Three gearmotors lie in saddles on the floor of a small cleaning robot, and each needs holding down. With 50,000 robots a year that makes 150,000 of this part.

Use the motor's axis as datum. The gearbox is a plain steel cylinder, 20 mm across and 17 mm long. The saddle supports it from below, 6.5 mm behind its front face. At that same station two bosses, 6.3 mm across, stand 15.5 mm either side of the axis. Their tops lie 0.3 mm below the axis, and they take 2.9 mm tapping screws from above.

A separate plate takes the motor's torque, so this part only keeps 46 g of motor from lifting or rattling when the robot is knocked or dropped. The motor's diameter varies a little. The space is warm, greasy and shakes all the time.

The load is small, but the grip must last through heat and shaking. Glass-filled nylon, PA6-GF30, creeps less than plain nylon, and moulding gives arch, ears and holes in one shot.

The part is a strap, 8 mm wide and 2 mm thick, with a half bore of 20 mm that fits the gearbox. Its ears are 3.2 mm thick and end level with the motor's axis. The boss tops lie 0.3 mm lower, so the ears start with that gap. The screws pull it down and draw the strap tight over the gearbox, and the gap also takes up small differences in diameter. Ears that met the bosses first would leave a thin motor loose.

The holes are 3.3 mm across, 31 mm apart, and pass the 2.9 mm screws freely. The outer faces are drafted 1°, so the strap leaves a simple two-part mould.

The part in build123d (millimetres):

```python
"""Motor clamp. A strap over the gearbox. Its ears stand 0.3 mm over their bosses, so that the screws draw it tight."""

import math
from build123d import *

GEARBOX_D = 20
CLAMP_X = 15.5
CLAMP_W = 8
CLAMP_T = 2
CLAMP_EAR = 3.2
CLEAR_D = 3.2


def tan(angle):
    return math.tan(math.radians(angle))


def turned(profile):
    """A profile of (radius, z) corners turned about z."""
    with BuildPart() as body:
        with BuildSketch(Plane.XZ):
            Polygon(*profile, align=None)
        revolve(axis=Axis.Z)
    return body.part


def pin(d, start, end, draft=0.5):
    """A boss or core pin along z: d across at its start, narrowing toward its end."""
    return turned([(0, start), (d / 2, start), (d / 2 - abs(end - start) * tan(draft), end), (0, end)])


def rib(length, width, start, end, draft=0.5, corner=0):
    """A block along z: length x width at its start, narrowing toward its end."""
    with BuildPart() as body:
        with BuildSketch(Plane.XY.offset(start)):
            RectangleRounded(length, width, corner) if corner else Rectangle(length, width)
        extrude(amount=end - start, taper=draft)
    return body.part


def clamp_body():
    """The clamp's outer body, about the middle between its screws."""
    with BuildPart() as body:
        Cylinder(GEARBOX_D / 2 + CLAMP_T, 2 * CLAMP_W, rotation=(90, 0, 0))
        add(rib(2 * CLAMP_X, CLAMP_W, 0, GEARBOX_D, 1), mode=Mode.INTERSECT)
        with BuildSketch():
            SlotCenterToCenter(2 * CLAMP_X, CLAMP_W)
        extrude(amount=CLAMP_EAR, taper=1)
    return body.part


with BuildPart() as clamp:
    add(clamp_body())
    Cylinder(GEARBOX_D / 2, 2 * CLAMP_W, rotation=(90, 0, 0), mode=Mode.SUBTRACT)
    with Locations((-CLAMP_X, 0), (CLAMP_X, 0)):
        add(pin(CLEAR_D + 0.1, 0, CLAMP_EAR + 1), mode=Mode.SUBTRACT)

result = clamp.part
```
